- Gas nozzle of a 350 A welding torch: it guides shielding gas round the contact tip and takes the arc's heat and spatter.
- Screws on an insulating seat on the torch's cooled head. Lengths run from the seat's shoulder, which is 25 mm across.
- Seat: M22 × 1 outside thread from 0 to 12 mm, then 20.8 mm across up to 25 mm.
- Inside it stand the tip holder, 16 mm across up to 47 mm, and the contact tip, 10 mm across and tapered to 5 mm at its end, 68 mm out. Gas leaves the holder sideways at 29 mm.
- The tip should end a few millimetres inside the nozzle.
- A cleaning station takes the nozzle in a 28 mm opening.
- Changed by hand; 600 a year for new robots.

Copper leads the arc's heat back toward the cooled head, and spatter sticks to it poorly. The nozzle is round throughout, so it is turned from thick tube.

It is 25 mm across, flush with the seat's shoulder and 1.5 mm clear all round in the cleaner's opening. The M22 × 1 thread runs 14 mm deep, past the seat's 12, so the nozzle seats on the shoulder. The bore is then 21 mm. It slips over the seat's 20.8 mm end and leaves a 2.5 mm gap round the tip holder, 145 mm² for the gas.

From 47 mm on, where the holder ends, the nozzle tapers to 19 mm outside and 16 mm inside. This gathers the gas round the wire and lets the torch into corners. The wall is 2 mm along the body and 1.5 mm at the mouth. At 71 mm long, it covers the tip by 3 mm.

The part in build123d (millimetres):

```python
"""Nozzle."""

import math
from typing import NamedTuple
from build123d import *

PZ = (0, 0, 1)
ORIGIN = (0, 0, 0)
PITCH = {3: 0.5, 4: 0.7, 5: 0.8, 6: 1, 8: 1.25, 10: 1.5, 12: 1.75, 16: 2, 20: 2.5}
DRILL_POINT = 140


def half_section(profile):
    """The face to revolve about z, through points (diameter, z)."""
    points = [(d / 2, 0, z) for k, (d, z) in enumerate(profile) if (d, z) != profile[k - 1]]
    return Face(Wire.make_polygon(points))


def spun(profile, at=ORIGIN, way=PZ):
    return Plane(at, z_dir=way).location * Solid.revolve(half_section(profile), 360, Axis.Z)


class Holes(NamedTuple):
    """Drilled, reamed or tapped holes; sink is a counterbore (d, depth), or with depth 0 a 90 degree countersink."""
    name: str
    way: tuple
    points: list
    d: float
    depth: float
    kind: str = "drill"
    sink: tuple = ()
    over: float = 0  # metal that may stand above the mouth
    fine: float = 0  # the pitch of a fine thread
    point: float = DRILL_POINT
    past: float = 1  # how far the drill goes past a reamer

    @property
    def pitch(self):
        return self.fine or PITCH[self.d]

    @property
    def drill(self):
        """Diameter and full depth of the drilled hole."""
        if self.kind == "tap":
            return self.d - self.pitch, self.depth + 2 * self.pitch
        return (self.d - 0.2, self.depth + self.past) if self.kind == "ream" else (self.d, self.depth)

    def cutters(self):
        d, depth = self.drill
        mouth = [(self.d, self.over)]
        if self.sink:
            wide, deep = self.sink
            mouth = [(wide, self.over), (wide, -deep), (self.d, -(deep or (wide - self.d) / 2))]
        tip = depth + d / 2 / math.tan(math.radians(self.point / 2))
        return [spun([(0, self.over), *mouth, (self.d, -self.depth), (d, -self.depth), (d, -depth), (0, -tip)], p, self.way) for p in self.points]


class Turned(NamedTuple):
    """Outside and bore of a turned piece, as (diameter, z) from its lower to its upper end."""
    outside: list
    bore: list = []

    def section(self):
        return half_section(self.outside + (self.bore or [(0, self.outside[0][1]), (0, self.outside[-1][1])])[::-1])


def machine(*features, at=Location()):
    """Cuts the features from the part that is being built."""
    for batch in ([f for f in features if not isinstance(f, Holes)], [f for f in features if isinstance(f, Holes)]):
        if batch:
            add([at * cutter for feature in batch for cutter in feature.cutters()], mode=Mode.SUBTRACT, clean=False)


def turned(shape, *features, groove=None):
    with BuildPart() as part:
        revolve(shape.section(), Axis.Z)
        if groove:
            root, z0, z1 = groove
            revolve(half_section([(root, z0), (root + 3, z0), (root + 3, z1), (root, z1)]), Axis.Z, mode=Mode.SUBTRACT)
        machine(*features)
    return part.part


NOZZLE_THREAD = (22, 1)
NOZZLE_LENGTH = 71
NOZZLE_D = 25
NOZZLE_BORE = NOZZLE_THREAD[0] - NOZZLE_THREAD[1]
NOZZLE = Turned(
    [(NOZZLE_D - 0.6, 0), (NOZZLE_D, 0.3), (NOZZLE_D, 47), (19, NOZZLE_LENGTH)],
    [(NOZZLE_THREAD[0] + 1, 0), (NOZZLE_THREAD[0], 0.5), (NOZZLE_THREAD[0], 14), (NOZZLE_BORE, 14), (NOZZLE_BORE, 47), (16, NOZZLE_LENGTH)],
)

result = turned(NOZZLE)
```
